Rinse liquid and drips from above, acetonitrile included, must be gathered beside an instrument's sample tray and led into a gutter. The collector comes out by hand for cleaning.

Datum: midway between two guide rails (x), gutter centreline (y, rearwards), deck (z).

- Rails: 38.5 mm apart, 3.5 mm high; the left one begins at y 17.5. The deck runs from y −7.5 to 177.5.
- A rim below the front: top at z −8.3, from y −18.5 rearwards.
- Gutter: 10 mm wide, floor 5.3 mm below the deck at x 0.
- Drips arrive at (6.5, 28.5) from a hose ending at z 30, and at (−5.5, 104.5) from a stem ending at z 20.
- A hood rests at z 22 from y 52.5 to 118.5, on 2.9 × 9.5 screws at (0, 63.5) and (7.5, 83.5) through 2 mm seats; its top is at z 40.
- A post overhead: underside z 28, x −13.5 and rightwards, y −15.5 to 8.5.
- The shut door reaches y −22; above z 28 a sprung pin in its guide, x −8.2 to 3.2, reaches on to the post.
- Removal, with the sample tray out and the lead of the hood's sensor unplugged: up 4 mm, 45 mm left, then forwards.
- Flow 10 mL/min; 1,200 a year.

Polypropylene withstands the solvents, and an open trough with its handle moulds in one piece.

The trough is 38 mm wide, leaving 0.25 mm at each rail, with 2 mm walls up to z 22 where the hood rests. Its floor falls 3.5 mm from the rear towards the drain, about 1.2°. The underside follows the slope, so the floor stays near 2 mm thick and does not sink.

At (0, 0) a lip of 9 mm with a 6.5 mm bore hangs 1.5 mm into the gutter. A lift of 4 mm frees it and clears the 3.5 mm rails. The lip's end is then only 2.5 mm above the deck, but it passes 13 mm ahead of the left rail. The hood cannot pass under the post, hence the step to the left; the trough itself stays below it.

The hood's screws go into bosses with pilots 9 mm deep, against 7.5 mm of screw. The bosses are cored from below, with 2 mm left between the two holes so that nothing leaks through.

The front is a hollow fascia with 2.5 mm walls, open underneath and at both ends. In place, the rim 1.3 mm below it keeps fingers out, so the tray is lifted by its hood; the fascia serves as a grip only once the tray is drawn out. It ends 0.5 mm short of the door.

CAD program (CadQuery, mm):

```python
"""Internal tray. Gathers the rinse and the drips from above, and drains them by a lip that hangs in the gutter.
With the sample tray out it is lifted until the lip is free, moved to the left past the post, and drawn forward.
The brief's datum lies at (133.5, -180.5, 22) here; the axes run the same way."""

import cadquery as cq

WALL = 2.5
THIN = 2
DRAFT = 0.7
CORNER_R = 1
BOSS_D, PILOT_D = 6.4, 2.3                  # bosses for 2.9 thread-forming screws
DRAIN_AT = (39, -180.5)
FASCIA_NICK = 131
DECK_Z = 22
FASCIA_Y = -202
FASCIA_Z = (15, 45)
UPSTAND_Z = 59
FASCIA_HOLLOW = (FASCIA_Y + WALL, FASCIA_Y + 11)  # the hollow under the tray's front
BASIN_X, BASIN_BACK, BASIN_TOP, BASIN_DRAIN, BASIN_FALL = (114.5, 152.5), -10, 44, (133.5, DRAIN_AT[1]), 3.5
HOOD_SCREWS = [(133.5, -117), (141, -97)]


def both(half, centre=0):
    return centre - half, centre + half


def mid(span):
    return (span[0] + span[1]) / 2


def inset(span, by):
    return span[0] + by, span[1] - by


def pad(x, y, z, draft=0):
    """A block between limits, extruded from the first limit of z to the second; with draft it narrows towards the end."""
    return (
        cq.Workplane("XY", origin=(mid(x), mid(y), z[0]))
        .rect(x[1] - x[0], y[1] - y[0])
        .extrude(z[1] - z[0], taper=draft)
    )


def posts(centres, d, start, end, draft=0):
    """Round posts along z."""
    return (
        cq.Workplane("XY", origin=(0, 0, start))
        .pushPoints(centres)
        .circle(d / 2)
        .extrude(end - start, taper=draft)
    )


def fascia(x, upstand):
    """The hollow front of a tray, which is also its handle, and the upstand on it."""
    core = (
        pad(inset(x, -1.5), FASCIA_HOLLOW, (FASCIA_Z[0], FASCIA_Z[1] - WALL), DRAFT)
        .faces(">Z").edges().fillet(CORNER_R)
    )
    return (
        pad(x, (FASCIA_Y, FASCIA_Y + 13.5), FASCIA_Z, DRAFT)
        .cut(core)
        .cut(pad(inset(x, -1), (FASCIA_Y + 5, FASCIA_Y + 15), (FASCIA_Z[0], DECK_Z)))
        .union(pad(inset(upstand, 0.5), (FASCIA_Y + 3.3, FASCIA_Y + 5.6), (FASCIA_Z[1], UPSTAND_Z), DRAFT))
    )


def basin_wedge(level, inside):
    """The fall of the internal tray's floor, from its rear to its drain."""
    x = inset(BASIN_X, inside)
    return (
        cq.Workplane("YZ", origin=(x[0], 0, 0))
        .polyline([
            (BASIN_DRAIN[1] + 8, level),
            (BASIN_BACK - inside, level),
            (BASIN_BACK - inside - 0.1, level + BASIN_FALL),
        ])
        .close()
        .extrude(x[1] - x[0])
    )


y = (FASCIA_Y + 11.2, BASIN_BACK)
outer_y = (y[0] + 1, y[1])
inner_x, inner_y = inset(BASIN_X, THIN), inset(y, THIN)

outer = (
    cq.Workplane("XY", origin=(mid(BASIN_X), mid(outer_y), DECK_Z))
    .placeSketch(
        cq.Sketch()
        .rect(BASIN_X[1] - BASIN_X[0], outer_y[1] - outer_y[0])
        .vertices(">Y")
        .fillet(1 + THIN)
        .reset()
    )
    .extrude(BASIN_TOP - DECK_Z, taper=DRAFT)
)
inner = (
    cq.Workplane("XY", origin=(mid(inner_x), mid(inner_y), BASIN_TOP + 1))
    .placeSketch(
        cq.Sketch()
        .rect(inner_x[1] - inner_x[0], inner_y[1] - inner_y[0])
        .vertices()
        .fillet(1)
        .reset()
    )
    .extrude(DECK_Z + THIN - (BASIN_TOP + 1), taper=DRAFT)
)

basin = (
    fascia(BASIN_X, (BASIN_X[0], BASIN_X[0] + 10))
    .cut(pad(both(0.7, FASCIA_NICK), (FASCIA_Y - 1, FASCIA_Y + 0.8), FASCIA_Z[::-1], 0.5))
    .cut(pad(both(2, FASCIA_NICK), (FASCIA_Y - 2, FASCIA_Y + 1.6), (FASCIA_Z[1], FASCIA_Z[1] - 5), 12))
    .union(outer)
    .cut(inner)
    .union(basin_wedge(DECK_Z + THIN, THIN - 0.5))
    .union(posts(HOOD_SCREWS, BOSS_D, DECK_Z + THIN, BASIN_TOP, DRAFT))
    .cut(posts(HOOD_SCREWS, PILOT_D, BASIN_TOP, BASIN_TOP - 9, 0.55))
    .cut(basin_wedge(DECK_Z, THIN + 0.3))
    .cut(posts(HOOD_SCREWS, 3.2, DECK_Z, BASIN_TOP - 11, DRAFT))
    .union(posts([BASIN_DRAIN], 9, DECK_Z, DECK_Z - 1.5))
    .cut(posts([BASIN_DRAIN], 6.5, DECK_Z - 1.5, DECK_Z + THIN))
)

result = basin
```
